A hydraulic damper's working chamber has to be separated from the low-pressure reservoir below it, and two bought insert valves must sit in the divider. The body offers a shoulder between an 18 mm bore below and a 22 mm bore above; 5 mm over that shoulder the 22 mm bore opens into the 26 mm working bore. A coil spring of 22 mm outside diameter and 1.6 mm wire stands at that level and needs centring. The check valve is 8 mm in diameter and 6 mm long. The relief valve has a 5.5 mm body, 5 mm long, above a 1 mm nose, and continues upward as a slimmer stem. Oil above reaches 21 MPa. Yearly need: 3,000.

The high pressure always comes from above, so the plate needs no screws: the oil holds it on the shoulder. Over the 22 mm bore the force is 21 × 380 = 8.0 kN. The ring left on the shoulder inside the edge chamfer is about 100 mm², so it bears about 80 MPa, which suits 7075. The rim is turned to 22.05 mm, a press fit that also keeps the plate in place without pressure.

The 5 mm thick rim ends level with the working bore's floor, where the spring stands. Above it an 18 mm spigot, 3 mm high, fits inside the spring's 18.8 mm and centres it.

Both valves enter from the pressure side and rest on shoulders, so the oil seats them too. Smaller holes of 6 and 3.5 mm lead on to the reservoir. Their centres are 8.5 mm apart, which leaves 1.75 mm between the seats. The seats are bored and reamed on the mill after turning.

CAD program (OpenSCAD, mm):

```openscad
// Valve plate. The bore's floor. The oil presses it on its shoulder, and the make-up and relief valves on theirs; its spigot centres the spring.
//
// The body's shoulder, on which the plate rests, is at z = 42; the working bore lies toward +z.

$fn = 96;
eps = 0.01;

BORE_FLOOR = 47;
RESERVOIR_TOP = 42;
VALVE_PLATE_D = 22;
VALVE_PLATE_TOP = 50;
MAKE_UP_X = 3.8;
RELIEF_X = -4.7;
RELIEF_D = 5.5;
RELIEF_NOSE = 1;
CHECK_D = 8;
CHECK_H = 6;

SPIGOT_D = 18;
CHAMFER = 0.4;
VALVE_FLOOR = VALVE_PLATE_TOP - CHECK_H;


// A hole from z up through the plate's top.
module bore(x, d, z) {
    translate([x, 0, z])
        cylinder(d = d, h = VALVE_PLATE_TOP - z + eps);
}

// A valve's passage, from its floor out through the plate's underside.
module passage(x, d) {
    translate([x, 0, RESERVOIR_TOP - eps])
        cylinder(d = d, h = VALVE_FLOOR - RESERVOIR_TOP + 2 * eps);
}

module body() {
    r = (VALVE_PLATE_D + 0.05) / 2;
    spigot_r = SPIGOT_D / 2;
    rotate_extrude()
        polygon([
            [0, RESERVOIR_TOP],
            [r - CHAMFER, RESERVOIR_TOP],
            [r, RESERVOIR_TOP + CHAMFER],
            [r, BORE_FLOOR],
            [spigot_r, BORE_FLOOR],
            [spigot_r, VALVE_PLATE_TOP - CHAMFER],
            [spigot_r - CHAMFER, VALVE_PLATE_TOP],
            [0, VALVE_PLATE_TOP]
        ]);
}

difference() {
    body();

    // make-up valve
    bore(MAKE_UP_X, CHECK_D, VALVE_FLOOR);
    passage(MAKE_UP_X, CHECK_D - 2);

    // relief valve: reamed, below it the flat-floored pilot
    bore(RELIEF_X, RELIEF_D, VALVE_FLOOR + RELIEF_NOSE);
    bore(RELIEF_X, RELIEF_D - 0.2, VALVE_FLOOR);
    passage(RELIEF_X, RELIEF_D - 2);
}
```
